This housing joins a robot's forearm to its elbow link and encloses three wrist motors. Datum: the link joint's axis in the forearm's mid-plane; x toward the wrist, y across, z forward.

At y -130 the link has twelve holes for M10 x 50 on a 135 circle, 33 mm under the heads, first at 15°; two 8 mm pins on the same circle, at 0° and 180° in this housing and reamed in the link for the ordered setting; a bore 104 x 6, for a loose ring that centres both parts; and an 84 mm cable way. It is bolted on in 30° steps.

At x 125 a motor plate has M10 holes at y -106 and 114, z -130 and 112, 16 deep, and 6 mm pins at (-117, 60) and (126, -60). Its motors, 60 square, reach back to x -67 at (y, z) = (76.5, 0) and (45, ±62). Their sockets face -y, at x -7 and -38.

Keep x + z above -225, for the elbow. Peak moment 2.2 kNm. Purged, solvent booth. Plugs need access. 100 a year.

Two machined joints at right angles and a sealed room between them call for a cored sand casting in A356. Its walls are 8 to 9 mm, but 5 mm under the slots in the front face.

The link joint carries the most. Twelve M10 screws at about 27 kN each hold 12 × 27 × 0.15 × 67.5 mm = 3.3 kNm by friction, against 2.2. Their threads sit in a ring 18 mm thick, with 17 mm of engagement. The equal spacing gives the 30° steps.

The end toward the wrist is open almost to the corners, so the motors go in with their plate. The corners stay solid for its four M10 threads.

The back wall stands about 55 mm behind the motors, which leaves room for cables. A hatch there, 144 x 92 mm clear, gives access to the plugs. The back corner is cut off at 45° for the elbow. The front face also has two slots 10 mm deep.

CAD program (build123d, mm):

```python
"""Root housing."""

import math
from dataclasses import dataclass, replace
from functools import cache
from build123d import *

X, Y, Z = Vector(1, 0, 0), Vector(0, 1, 0), Vector(0, 0, 1)
BASE = Location()
DRAFT = 1.2
LEAN = math.tan(math.radians(DRAFT))
CORE_PRINT = 40  # a cored opening runs this far out of its casting
LEAD_IN = 0.5
GASKET = 3  # sponge gaskets lie in a rebate inside the screws, and the covers close on metal
LID = 5  # flat covers
LAND = 24  # sealing land round an opening
LAND_DEPTH = 18
PITCH = {3: 0.5, 4: 0.7, 5: 0.8, 6: 1, 8: 1.25, 10: 1.5, 12: 1.75, 16: 2, 20: 2.5}
COUNTERBORE = {4: 8.5, 5: 9.5, 6: 11.5, 8: 15, 10: 18, 12: 21, 16: 26, 20: 36}
WASHER = {10: (10.5, 20, 2), 12: (13, 24, 2.5), 16: (17, 30, 3)}  # ISO 7089, 300 HV: bore, outside, thickness
CUT = Mode.SUBTRACT


def frame(origin, z, x):
    return Location(Plane(origin, x_dir=x, z_dir=z))


def polar(r, angle):
    return r * math.cos(math.radians(angle)), r * math.sin(math.radians(angle))


def circle_of(d, count, start=0):
    return tuple(polar(d / 2, start + 360 * k / count) for k in range(count))


def grid_of(xs, ys):
    return tuple((x, y) for x in xs for y in ys)


def ridged(x0, x1, y0, y1, r, parting=0):
    """An oblong whose top and bottom fall away from the parting at that x, for draft."""
    left, right = (LEAN * abs(x - parting) for x in (x0 + r, x1 - r))
    return ((x1 - r, y0 + r + right, r), (x1 - r, y1 - r - right, r), (parting, y1 - r, r),
            (x0 + r, y1 - r - left, r), (x0 + r, y0 + r + left, r), (parting, y0 + r, r))


def rounded(*corners):
    """The circles that round the corners (x, y, r) of a convex polygon, counter-clockwise."""
    circles = []
    for k, (x, y, r) in enumerate(corners):
        a, b = ((Vector(c[:2]) - Vector(x, y)).normalized() for c in (corners[k - 1], corners[(k + 1) % len(corners)]))
        centre = Vector(x, y) + (a + b) * (r / abs(a.cross(b).Z))
        circles.append((centre.X, centre.Y, r))
    return tuple(circles)


def outline(circles, inset=0):
    """The face inside a band drawn round circles (x, y, r), counter-clockwise."""
    if len(circles) == 1:
        x, y, r = circles[0]
        return Face(Wire.make_circle(r - inset, Plane((x, y, 0))))
    pairs = list(zip(circles, circles[1:] + circles[:1]))
    normals = [math.degrees(math.atan2(b[1] - a[1], b[0] - a[0]) - math.acos((a[2] - b[2]) / math.dist(a[:2], b[:2]))) for a, b in pairs]

    def rim(circle, angle):
        return Vector(circle[:2]) + Vector(polar(circle[2] - inset, angle))

    edges = []
    for k, (a, b) in enumerate(pairs):
        middle = normals[k - 1] + (normals[k] - normals[k - 1]) % 360 / 2
        edges.append(Edge.make_three_point_arc(rim(a, normals[k - 1]), rim(a, middle), rim(a, normals[k])))
        edges.append(Edge.make_line(rim(a, normals[k]), rim(b, normals[k])))
    return Face(Wire(edges))


def prism(place, circles, z0, z1, inset=0):
    return Solid.extrude(place * Pos(0, 0, z0) * outline(circles, inset), Plane(place).z_dir * (z1 - z0))


def rod(place, r, z0, z1):
    return Solid.make_cylinder(r, z1 - z0, Plane(place).offset(z0))


def ruled(*sections):
    return Solid.make_loft([section.outer_wire() for section in sections], ruled=True)


def slab(place, circles, z0, z1, parting=0, edges=(0, 0), inset=0):
    """A cast body: widest at the parting, drafted both ways, its two ends rounded by edges."""
    levels = sorted({z0, min(max(parting, z0), z1), z1})
    with BuildPart() as body:
        add(ruled(*(Pos(0, 0, z) * outline(circles, inset + LEAN * abs(z - parting)) for z in levels)))
        for end, radius in zip((0, -1), edges):
            if radius > 0:
                fillet(body.edges().group_by(Axis.Z)[end], radius)
    return place * body.solid()


def spun(place, profile):
    """A body of revolution about the place's z; a third number rounds that corner of the profile (r, z)."""
    with BuildPart() as body:
        with BuildSketch(Plane.XZ) as section:
            add(Face(Wire.make_polygon([point[:2] for point in profile])))
            for point in profile:
                if len(point) > 2:
                    fillet(section.vertices().sort_by_distance((*point[:2], 0))[0], point[2])
        revolve(axis=Axis.Z)
    return place * body.solid()


SIDE = Location(Plane.XZ)  # a link seen from its left: z of this frame is the link's -y
ACROSS = Location(Plane.YZ)  # a link's cross section


@dataclass(frozen=True)
class Bolts:
    """Screws through one joint face; z of the place points toward their heads."""
    place: Location
    points: tuple
    size: int
    length: int
    grip: float
    standard: str = "ISO4762"
    washers: bool = False

    @property
    def seat(self):
        """Diameter of the counterbores or spot faces."""
        return WASHER[self.size][1] + 2 if self.washers else COUNTERBORE[self.size]

    @property
    def depth(self):
        """Of the tapped holes."""
        return self.length - self.grip + 2 * PITCH[self.size]

    def on(self, place):
        return replace(self, place=place * self.place)


@dataclass(frozen=True)
class Dowels:
    """Pins that stand half in each piece of a joint; the place lies in the joint face."""
    place: Location
    points: tuple
    d: int
    length: int
    pull: int = 0  # the thread in a pull dowel's outer end
    diamond: bool = False  # the last pin only clocks the joint: its head is relieved toward the first or, if it stands alone, toward the register

    @property
    def depth(self):
        return self.length / 2 + 2

    def on(self, place):
        return replace(self, place=place * self.place)


def holes(place, points, d, z0, z1):
    add([rod(place * Pos(*point), d / 2, z0, z1) for point in points], mode=CUT)


def tapped(bolts, through=0):
    holes(bolts.place, bolts.points, bolts.size, -(through or bolts.depth), 0)


def reamed(*patterns):
    for pins in patterns:
        holes(pins.place, pins.points, pins.d, -pins.depth, pins.depth)


def bored(place, d, depth):
    """A pilot bore or bearing seat with its lead-in, sunk along -z."""
    r = d / 2
    add(spun(place, ((0, -depth), (r, -depth), (r, -LEAD_IN), (r + LEAD_IN, 0), (0, 0))), mode=CUT)


def hollowed(skin, room):
    add(skin)
    add(room, mode=CUT)


@dataclass(frozen=True)
class Hatch:
    """A gasketed opening; the place lies on the machined land, z outward."""
    place: Location
    rim: tuple
    screws: int
    thickness: float = LID
    edge: float = 11  # screw centres from the rim
    land: float = LAND
    standard: str = "ISO7380"
    sponge: float = GASKET
    thread: float = 7  # the least that its screws engage

    @property
    def bolts(self):
        """In the frame of the cover, whose underside is z = 0."""
        if len(self.rim) == 1:
            points = circle_of(2 * (self.rim[0][2] - self.edge), self.screws, 180 / self.screws)
        else:
            path = outline(self.rim, self.edge).outer_wire()
            box = path.bounding_box()
            far = box.center() + (X if box.size.X > box.size.Y else Y) * box.diagonal
            start = path.param_at_point(path.closest_points(far)[0]) + 0.5 / self.screws
            spots = (path.position_at((start + k / self.screws) % 1) for k in range(self.screws))
            points = tuple((round(spot.X), round(spot.Y)) for spot in spots)
        return Bolts(BASE, points, 6, 12 if self.thickness + self.thread <= 12 else 16, self.thickness, self.standard)

    @property
    def ledge(self):
        """From the rim to the gasket's rebate."""
        return max(self.edge + 5, self.land - 8)

    @property
    def sunk(self):
        """The rebate's depth."""
        return self.sponge * 2 / 3

    def rebate(self):
        return prism(self.place, self.rim, -self.sunk, 0, self.ledge)

    def pad(self, depth):
        """The raised land, where it stands out square to the pull."""
        return prism(self.place, self.rim, -depth, 0)

    def boss(self, depth):
        """The raised land, where it stands out along the pull."""
        return slab(self.place, self.rim, -depth, 0, -depth, inset=-LEAN * depth)

    def lip(self, spread=0):
        return prism(self.place, self.rim, -LAND_DEPTH, CORE_PRINT, -spread)

    def opening(self, depth=LAND_DEPTH + 4):
        return ruled(*(self.place * Pos(0, 0, z) * outline(self.rim, self.land + LEAN * z) for z in (-depth, CORE_PRINT)))

    def tap(self):
        tapped(self.bolts.on(self.place))
        add(self.rebate(), mode=CUT)


COVER_FLANGE = 9
CAST_COVER = dict(thickness=COVER_FLANGE - 1.5, edge=10, standard="ISO4762")
ROOT_HALF = 130
ROOT_PILOT, ROOT_REGISTER, ROOT_WAY, ROOT_CIRCLE = 104, 6, 84, 135
ROOT_BOLTS = Bolts(Pos(0, -ROOT_HALF, 0) * SIDE, circle_of(ROOT_CIRCLE, 12, 15), 10, 50, 33)
ROOT_DOWELS = Dowels(ROOT_BOLTS.place, circle_of(ROOT_CIRCLE, 2), 8, 20, diamond=True)  # always here in the housing; the link is reamed to suit the ordered setting
ROOT_WALL = 8
ROOT_TOP, ROOT_END, ROOT_BACK, ROOT_FRONT = -130, 125, -148, 130
ROOT_FRONT_VIEW = rounded((ROOT_END + 60, 4 - ROOT_HALF, 30), (ROOT_END + 60, ROOT_HALF + 4, 30), (ROOT_TOP, ROOT_HALF + 4, 95), (ROOT_TOP, 4 - ROOT_HALF, 30))
ROOT_SLOTS = tuple(((x, -86, 14), (x, y, 14)) for x, y in ((-50, -54), (60, 41)))  # in the front face
ROOT_SLOT_DEPTH = 10
ROOT_HATCH = Hatch(frame((ROOT_TOP - 3, -33, 0), -X, Z), ridged(-84, 100, -66, 66, 30), 6, land=20, **CAST_COVER)
MOTOR_PLATE = 16
MOTOR_PLATE_FACE = Pos(ROOT_END, 0, 0) * ACROSS
PLATE_BOLTS = Bolts(BASE, grid_of((-106, 114), (-130, 112)), 10, 35, MOTOR_PLATE)
PLATE_DOWELS = Dowels(BASE, ((-117, 60), (126, -60)), 6, 16, diamond=True)


@cache
def root_housing_skin():
    with BuildPart() as skin:
        add(slab(BASE, ROOT_FRONT_VIEW, ROOT_BACK, ROOT_FRONT, edges=(20, 20)))
        split(bisect_by=Plane((ROOT_TOP, 0, ROOT_BACK + 65), z_dir=X + Z))  # clears the elbow housing
        split(bisect_by=Plane((-20, ROOT_HALF - 35, ROOT_FRONT), z_dir=(0.5, -0.6, -0.65)))
        split(bisect_by=Plane.YZ.offset(ROOT_END), keep=Keep.BOTTOM)
        add(rod(ROOT_BOLTS.place, 88, -12, 0))
        add(ROOT_HATCH.pad(10))
    return skin.part


@cache
def root_housing_room():
    with BuildPart() as room:
        add(slab(BASE, ROOT_FRONT_VIEW, ROOT_BACK + ROOT_WALL, ROOT_FRONT - ROOT_WALL - 1, edges=(12, 12), inset=ROOT_WALL))
        split(bisect_by=Plane((ROOT_TOP, 0, ROOT_BACK + 65), z_dir=X + Z).offset(ROOT_WALL))
        split(bisect_by=Plane((-20, ROOT_HALF - 35, ROOT_FRONT), z_dir=(0.5, -0.6, -0.65)).offset(ROOT_WALL))
        split(bisect_by=Plane.YZ.offset(ROOT_END - 28), keep=Keep.BOTTOM)
        add([rod(ROOT_BOLTS.place, 82, -18, 0), ROOT_HATCH.lip()], mode=CUT)
        add([prism(BASE, slot, ROOT_FRONT - ROOT_SLOT_DEPTH - 5, ROOT_FRONT, -5) for slot in ROOT_SLOTS], mode=CUT)
        add(rod(ROOT_BOLTS.place, ROOT_WAY / 2, -22, CORE_PRINT))
        add(prism(MOTOR_PLATE_FACE * Rot(0, 0, 90), ridged(-132, 114, -118, 108, 45), -32, CORE_PRINT))
        add(ROOT_HATCH.opening())
    return room.part


def spots(link, *points):
    return [(link * Pos(*point)).position for point in points]


with BuildPart() as root:
    hollowed(root_housing_skin(), root_housing_room())
    bored(ROOT_BOLTS.place, ROOT_PILOT, ROOT_REGISTER)
    tapped(ROOT_BOLTS)
    tapped(PLATE_BOLTS.on(MOTOR_PLATE_FACE))
    reamed(ROOT_DOWELS, PLATE_DOWELS.on(MOTOR_PLATE_FACE))
    ROOT_HATCH.tap()
    add([prism(BASE, slot, ROOT_FRONT - ROOT_SLOT_DEPTH, ROOT_FRONT) for slot in ROOT_SLOTS], mode=CUT)

result = root.part
```
